This ring closes the back of an underwater camera hull, takes a screw-in plug, and carries the electronics inside. Sea pressure is 6 bar.

Datum is the hull's end face: 55 mm outside, bored to 45 mm for a depth of 12.5 mm, with six M2.5 tapped holes on a 50 mm circle. The plug has an M32 × 1.5 thread that reaches 9.5 mm below its flange. Its nose, 28.7 mm in diameter, has an O-ring of 2 mm cord in a 25.8 mm groove, 16.5 to 19.2 mm below the flange, to be squeezed by 20%. With the plug out, USB plugs that reach 14.3 mm from the axis must pass to the sockets behind.

The electronics hang on three M2.5 screws on a 35 mm circle, which enter your part's inner end by 8.6 mm. We make 40 a year.

Two demands agree on the bore. The plug's seal wants 25.8 + 3.2 = 29 mm, and that radius of 14.5 mm just passes the USB plugs.

The flange is 55 mm across and 14 mm thick. The thread and its relief take 12 mm of that. A ramp then leads the plug's O-ring into the bore without cutting it.

Towards the hull a spigot of 44.8 by 12 mm carries two O-rings of 1.5 mm cord in 42.6 mm grooves, squeezed by 20% in the 45 mm bore. Two, so that a hair under one of them doesn't let the sea in.

The three holes for the electronics are blind, 11 mm deep from the spigot's end. They stop 3 mm short of the thread relief, so no water path opens.

It is turned from 6061 bar and threaded, then milled and drilled for the six end screws, and anodised.

The model, in FreeCAD:

```python
"""Rear ring. Its shoulder lies on z = 0, the spigot below it."""

import FreeCAD as App
import Part
from FreeCAD import Vector
import math

CAM_D = 55
SEAL_BORE = 45
SEAL_PLAY = 0.2
REAR_RING_L = 14
SPIGOT_L = 12
RING_EDGE_R = 3
LEAD_IN = 0.6
RAMP = 2  # a bore that a seal enters narrows by 1 in 2
END_PCD, END_SCREWS, END_SCREW_D, END_HOLE, END_NOTCH = 50, 6, 2.5, 2.8, 5
REAR_SINK = 1.5
STACK_DRILL_DEPTH = 11
GROOVE_D = 42.6
GROOVE_W = 2
GROOVES_AT = (2.5, 8.5)
PLUG_THREAD = 32
PLUG_THREAD_L = 9.5
RELIEF_W = 2.5
RECESS_D = 29
RING_RELIEF_D = 32.4
RING_MOUTH = 1.2
STACK_PCD = 35


def ring_of(diameter, count, start=90):
    angles = [math.radians(start + 360 * k / count) for k in range(count)]
    return [Vector(diameter / 2 * math.cos(a), diameter / 2 * math.sin(a), 0) for a in angles]


END_HOLES = ring_of(END_PCD, END_SCREWS)
STACK_HOLES = ring_of(STACK_PCD, 3)


def rims(part, radius, height):
    return [e for e in part.Edges if isinstance(e.Curve, Part.Circle) and abs(e.Curve.Radius - radius) < 0.01 and abs(e.Curve.Center.z - height) < 0.01]


def groove(root_d, outer_d, start, width):
    base = Vector(0, 0, start)
    return Part.makeCylinder(outer_d / 2, width, base).cut(Part.makeCylinder(root_d / 2, width, base))


def seal_ramp(bore, size, z):
    """The lead-in of a bore whose mouth lies at that height, and which runs down from it."""
    return Part.makeCone(bore / 2, bore / 2 + size, RAMP * size, Vector(0, 0, z - RAMP * size))


def screw_notches(face, sink):
    """The seats of an end ring's screw heads, open to the rim, for a face at that height."""
    seat = Part.makeCylinder(END_NOTCH / 2, 2 * sink, Vector(END_PCD / 2, 0, face - sink))
    way_out = Part.makeBox(END_NOTCH, END_NOTCH, 2 * sink, Vector(END_PCD / 2, -END_NOTCH / 2, face - sink))
    notch = seat.fuse(way_out).removeSplitter()
    return [notch.rotated(Vector(0, 0, 0), Vector(0, 0, 1), 90 + 360 * k / END_SCREWS) for k in range(END_SCREWS)]


spigot, thread_end = SEAL_BORE - SEAL_PLAY, REAR_RING_L - PLUG_THREAD_L
ring = Part.makeCylinder(CAM_D / 2, REAR_RING_L)
ring = ring.fuse(Part.makeCylinder(spigot / 2, SPIGOT_L, Vector(0, 0, -SPIGOT_L)))
ring = ring.cut(Part.makeCylinder(RECESS_D / 2, 2 * REAR_RING_L, Vector(0, 0, -REAR_RING_L)))
ring = ring.cut(Part.makeCylinder(PLUG_THREAD / 2, REAR_RING_L, Vector(0, 0, thread_end - RELIEF_W)))
ring = ring.removeSplitter()

ring = ring.makeFillet(RING_EDGE_R, rims(ring, CAM_D / 2, REAR_RING_L))
ring = ring.makeChamfer(LEAD_IN, rims(ring, spigot / 2, -SPIGOT_L))
ring = ring.makeChamfer(RING_MOUTH, rims(ring, PLUG_THREAD / 2, REAR_RING_L))

ring = ring.cut(seal_ramp(RECESS_D, LEAD_IN, thread_end - RELIEF_W))
ring = ring.cut(groove(RECESS_D + 2, RING_RELIEF_D, thread_end - RELIEF_W, RELIEF_W))
for z in GROOVES_AT:
    ring = ring.cut(groove(GROOVE_D, SEAL_BORE, -z - GROOVE_W, GROOVE_W))
for notch in screw_notches(REAR_RING_L, REAR_SINK):
    ring = ring.cut(notch)
for p in END_HOLES:
    ring = ring.cut(Part.makeCylinder(END_HOLE / 2, REAR_RING_L, p))
for p in STACK_HOLES:
    ring = ring.cut(Part.makeCylinder(END_SCREW_D / 2, STACK_DRILL_DEPTH, p + Vector(0, 0, -SPIGOT_L)))

result = ring.removeSplitter()
Part.show(result)
```
